- Carries a small board camera on a tilting servo inside the clear dome of an underwater vehicle. Dry, up to about 45 °C.
- Datum: the tilt axis, crossing the vehicle's centre plane.
- Servo horn: a metal hub 7 mm across with one arm 4 mm wide, rounded at its end, 15 mm from axis to tip, 1.5 mm thick. Its inner face lies 13 mm to port of the centre plane; the arm points forward. An M2 screw enters its hub from outside.
- The servo's body reaches 6.1 mm forward of the axis.
- Camera: 32 mm square board, holes on a 28 mm square, lens 14 mm across, on the centre plane, 17.6 mm deep from the board's back. A plug, 10 × 5 mm, sticks out 4 mm behind.
- The dome's inside radius is 40 mm, centred 8 mm ahead of the axis.
- Tilt 30° each way; servo stall 0.18 N m.
- One per vehicle, 10 a year.

The lens wants to be as far forward as the dome allows. With the board's back 23.5 mm from the axis, the lens's edge stays 4 mm off the dome at full tilt.

A 36 mm square plate, 2.5 mm thick, stands 18 mm ahead of the axis, clear of the servo. Four posts hold the camera 3 mm in front of it, with pilot holes for 2.2 mm tapping screws. A window, 18 × 20 mm, lets the plug and its lead through.

One side arm, 4 mm thick, runs back to the horn and widens from 11 to 20 mm towards the plate. The horn lies in a recess of its own shape, 1.5 mm deep with 0.2 mm of play all round. The servo thus turns the cradle by the horn's arm, with about 0.18/0.013 = 14 N near its end, and the M2 screw only keeps it seated. Nylon powder printing makes plate, posts and recess in one piece, without supports.

The model, in build123d:

```python
"""Camera cradle. The tilt axis is x, z runs forward and y is up."""

from build123d import *

CLEAR = {2: 2.4, 2.5: 2.9, 3: 3.4, 4: 4.5, 5: 5.5}  # clearance holes, ISO 273
TAPPING = {2.2: (4.2, 1.8, 1.7), 2.9: (5.5, 2.4, 2.3)}  # head, its height, pilot hole
SIDES = (1, -1)


def grid(a, b):
    return [(sx * a / 2, sy * b / 2) for sx in SIDES for sy in SIDES]


SPLINE = (4.8, 10.8, 13)  # diameter, from, to
HORN = (7, 4, 13, 1.5)  # hub, width and length of the arm, thickness
HORN_PLAY = 0.4
CRADLE_PLATE = (36, 2.5, 18)  # size, thickness, distance from the tilt axis
CRADLE_HUB = (SPLINE[2], 17)
CAMERA = (32, 1.6, 28)  # board, thickness, hole spacing
CAMERA_Z = CRADLE_PLATE[2] + CRADLE_PLATE[1] + 3
ON_FLOOR = (Align.CENTER, Align.CENTER, Align.MIN)


def rounded(*corners):
    """A polygon from corners (x, y) or (x, y, radius)."""
    points = [c[:2] for c in corners]
    if sum(a[0] * b[1] - a[1] * b[0] for a, b in zip(points, points[1:] + points[:1])) < 0:
        points.reverse()
    with BuildSketch() as shape:
        Polygon(*points, align=None)
        for x, y, radius in (c for c in corners if len(c) == 3):
            fillet(shape.vertices().sort_by_distance((x, y, 0))[0], radius)
    return shape.sketch


def horn_plan(play=0):
    hub, width, length, _ = HORN
    with BuildSketch() as horn:
        Circle((hub + play) / 2)
        with Locations((-length / 2, 0)):
            SlotCenterToCenter(length, width + play)
    return horn.sketch


size, t, z = CRADLE_PLATE
with BuildPart() as cradle:
    with BuildSketch(Plane.XY.offset(z)):
        RectangleRounded(size, size, 3)
        RectangleRounded(18, 20, 3, mode=Mode.SUBTRACT)
    extrude(amount=t)
    with Locations(*[(x, y, z) for x, y in grid(CAMERA[2], CAMERA[2])]):
        Cylinder(2.6, CAMERA_Z - z, align=ON_FLOOR)
    extrude(Plane.YZ.offset(CRADLE_HUB[0]) * rounded((-5.5, -5.5, 4.5), (5.5, -5.5, 4.5), (10, z), (-10, z)), CRADLE_HUB[1] - CRADLE_HUB[0])
    with Locations(*grid(CAMERA[2], CAMERA[2])):
        Hole(TAPPING[2.2][2] / 2)
    with Locations(Plane((CRADLE_HUB[0], 0, 0), z_dir=(-1, 0, 0))):
        Hole(CLEAR[2] / 2)
    extrude(Plane((CRADLE_HUB[0], 0, 0), x_dir=(0, 0, -1), z_dir=(1, 0, 0)) * horn_plan(HORN_PLAY), HORN[3], mode=Mode.SUBTRACT)

result = cradle.part
```
